A pallet truck's tiller turns in a bearing housing that hangs through the frame's top plate. This piece holds the housing and limits the turn. Datum: the tiller's axis and the top plate's surface; x points to the rider.

- Frame: M8 threads at x −85 and 23, each at ±58 mm. Free length from x −102 to 75.
- Housing: 70 mm diameter, top level with the surface, M5 threads on a 58 mm circle at 45 degrees. Its upper bearing, 47 mm outside, lies flush with the top and needs holding down.
- A 32 mm shaft shoulder passes upward.
- The tiller's base plate turns 16 mm above the surface. A 14 mm pin hangs from it at 44 mm radius, on the −x side, down to height 4.
- Turn: 70 degrees each way.
- The driver pulls with 400 N, 510 mm up, or 410 mm out when the tiller is folded flat.
- 200 a year.

All the work happens in the 16 mm under the turning base, so one flat plate does it: 10 mm S235, laser-cut, 172 × 144 mm. It leaves 6 mm below the base, and the M8 button heads, 4.4 mm high, pass beneath.

A curved slot, 14.6 mm wide at 44 mm radius, takes the hanging pin, and its ends stop the turn at 70 degrees. With the tiller flat, 400 × 410/44 = 3.7 kN presses on an end. The pin reaches 6 mm into the slot, so that is 44 MPa.

The centre hole is 42 mm. It clears the shaft's shoulder, yet overlaps the 47 mm bearing by 2.5 mm all round and holds it down.

The four M5 heads sink into 9.5 mm counterbores, 5 mm deep. Two of these come within 3 mm of the slot, the plate's thinnest web; the slot's load falls on its ends, away from them.

CAD program (build123d, mm):

```python
"""Tiller deck."""

import math
from build123d import *

SLAB = 10
CLEAR = {3: 3.4, 4: 4.5, 5: 5.5, 6: 6.6, 8: 9, 10: 11}
STEER_X = 245
DECK_X, DECK_W, DECK_SCREWS = (146, 318), 144, ((160, 58), (268, 58))
HOUSING_SCREWS = 58
TURN_STOP_R = 44
TURN_STOP_D = 14
TILLER_TURN = 70
LOW = (Align.CENTER, Align.CENTER, Align.MIN)
SIDES = (-1, 1)  # near, far
CUT = Mode.SUBTRACT


def rounded_path(corners, closed):
    """Lines through the corners (point, radius), joined by arcs."""
    runs = []
    for k, (here, r) in enumerate(corners):
        if not r:
            runs.append((here, None, here))
            continue
        back, on = (corners[k - 1][0] - here).normalized(), (corners[(k + 1) % len(corners)][0] - here).normalized()
        half = math.radians(back.get_angle(on)) / 2
        runs.append((here + back * (r / math.tan(half)), here + (back + on).normalized() * (r / math.sin(half) - r), here + on * (r / math.tan(half))))
    return joined(runs, closed)


def joined(runs, closed):
    edges = []
    for k, (start, middle, end) in enumerate(runs):
        if middle is not None:
            edges.append(Edge.make_three_point_arc(start, middle, end))
        following = runs[(k + 1) % len(runs)][0]
        if (closed or k < len(runs) - 1) and (following - end).length > 1e-6:
            edges.append(Edge.make_line(end, following))
    return Wire(edges)


def outline(*corners):
    """A face through corners (x, y) or (x, y, radius)."""
    face = Face(rounded_path([(Vector(c[0], c[1]), c[2] if len(c) > 2 else 0) for c in corners], True))
    return face if face.normal_at().Z > 0 else -face


def rect(x0, x1, y0, y1, r=0):
    return outline((x0, y0, r), (x1, y0, r), (x1, y1, r), (x0, y1, r))


def level(z):
    """Sketch (x, y), thickness upward."""
    return Plane.XY.offset(z)


def ring(d, count, start=0, at=(0, 0)):
    return [(at[0] + d / 2 * math.cos(a), at[1] + d / 2 * math.sin(a)) for a in (math.radians(start + 360 * k / count) for k in range(count))]


def across(*spots, axis=1):
    """Each spot and its mirror image."""
    return [tuple(s * c if k == axis else c for k, c in enumerate(p)) for p in spots for s in SIDES]


def drill(d, spots, depth=60, on=Plane.XY, mode=CUT):
    """Holes (or, added, round bosses) from a plane, along its normal."""
    with Locations(*[on.location * Pos(*p) for p in spots]):
        Cylinder(d / 2, depth, align=LOW, mode=mode)


with BuildPart() as deck:
    with BuildSketch():
        add(rect(DECK_X[0] - STEER_X, DECK_X[1] - STEER_X, -DECK_W / 2, DECK_W / 2, 6))
        SlotArc(Edge.make_three_point_arc(*[ring(2 * TURN_STOP_R, 1, 180 + turn)[0] for turn in (-TILLER_TURN, 0, TILLER_TURN)]), TURN_STOP_D + 0.6, mode=CUT)  # ends the turn
    extrude(amount=SLAB)
    drill(42, [(0, 0)])
    drill(CLEAR[8], across(*[(x - STEER_X, y) for x, y in DECK_SCREWS]))
    drill(CLEAR[5], ring(HOUSING_SCREWS, 4, 45))
    drill(9.5, ring(HOUSING_SCREWS, 4, 45), on=level(SLAB - 5))

result = deck.part
```
